Design the moving blade of a knife disconnector. Two work in parallel per pole and share 630 A; three poles at 3,000 switches make 18,000 a year.

Distances run upward from the hinge, an M6 bolt through a fixed copper tongue:

- 24 mm: a steel key, 6 x 4 mm, joins the pair.
- 45 mm: a 13 mm insulating bar passes through all six blades and swings them by 50 degrees. The three hinges will not line up exactly.
- 67 mm and up: the fixed upper tongue; its front edge spans 73 to 100 mm. Its flat face runs from 42 mm behind to 8 mm in front of the hinge line.
- 75 and 91 mm: tips of 3 mm wire clips press on the outer face with about 90 N each and must not wander.

If one pole sticks, the bar loads its pair with an estimated 2.7 kN, still to be tested. Keep to 3.5 A/mm². Contacts are greased; -60 to +40 °C.

Current sets the section, and the narrowest place is beside the bar. At 36 x 4 mm, (36 - 13.2) x 4 = 91 mm² is left there for 315 A, or 3.5 A/mm². At full width it is 2.2 A/mm².

The bar's hole is 13.2 mm wide but 14 mm long, and that extra length takes up the scatter of the three hinges. Under 1.35 kN the bar bears on the copper with 1,350 / (13 x 4) = 26 MPa.

The blade is stamped from hard copper strip and left bare, because each closing wipes the contact clean. It ends 100 mm above the hinge, level with the top of the upper tongue's front edge. Below the hinge it runs on for 18 mm, with its corners cut off.

The key gets a 6.2 x 4.2 mm slot. Each clip tip beds in a drilled seat 3.3 mm wide, 0.7 mm deep plus the drill's cone. That holds the tip sideways and still leaves 2.3 mm of copper under it.

The part in OpenSCAD (millimetres):

```openscad
// Blade.

$fn = 96;

BLADE_W = 36;
BLADE_T = 4;
BLADE_L = 100;
BLADE_HEEL = 18;
BLADE_R = 2;
PIVOT_HOLE = 6.2;
// along the blade from its pivot
PIN_AT = 24;
BAR_AT = 45;
CLIPS_AT = [75, 91];
PIN_W = 6;
PIN_T = 4;
PIN_GAP = 0.1;
KEY_R = 0.3;
// the whole rim of a tip beds in the drill's cone
SEAT_D = 3.3;
SEAT_DEPTH = 0.7;
SEAT_POINT = 1;
BAR_HOLE = 13.2;
BAR_SLOT = 14;
eps = 0.01;

// An outline that is symmetric about the y axis, from its right half.
function both_sides(half) = concat(
    half,
    [for (i = [len(half) - 1 : -1 : 0]) [-half[i][0], half[i][1]]]
);

BLADE = both_sides([
    [9, -BLADE_HEEL],
    [BLADE_W / 2, -8],
    [BLADE_W / 2, BLADE_L - 3],
    [BLADE_W / 2 - 3, BLADE_L]
]);

module rounded(r) {
    offset(r = r) offset(delta = -r) children();
}

module key_hole() {
    translate([0, PIN_AT])
        rounded(KEY_R)
            square([PIN_W + 2 * PIN_GAP, PIN_T + 2 * PIN_GAP], center = true);
}

module bar_hole() {
    hull()
        for (s = [-1, 1])
            translate([0, BAR_AT + s * (BAR_SLOT - BAR_HOLE) / 2])
                circle(d = BAR_HOLE);
}

module seat() {
    rotate_extrude()
        polygon([
            [0, -SEAT_POINT],
            [SEAT_D / 2, 0],
            [SEAT_D / 2, SEAT_DEPTH + eps],
            [0, SEAT_DEPTH + eps]
        ]);
}

difference() {
    linear_extrude(BLADE_T)
        difference() {
            rounded(BLADE_R) polygon(BLADE);
            circle(d = PIVOT_HOLE);
            key_hole();
            bar_hole();
        }
    // seats for the clips
    for (y = CLIPS_AT)
        translate([0, y, BLADE_T - SEAT_DEPTH])
            seat();
}
```
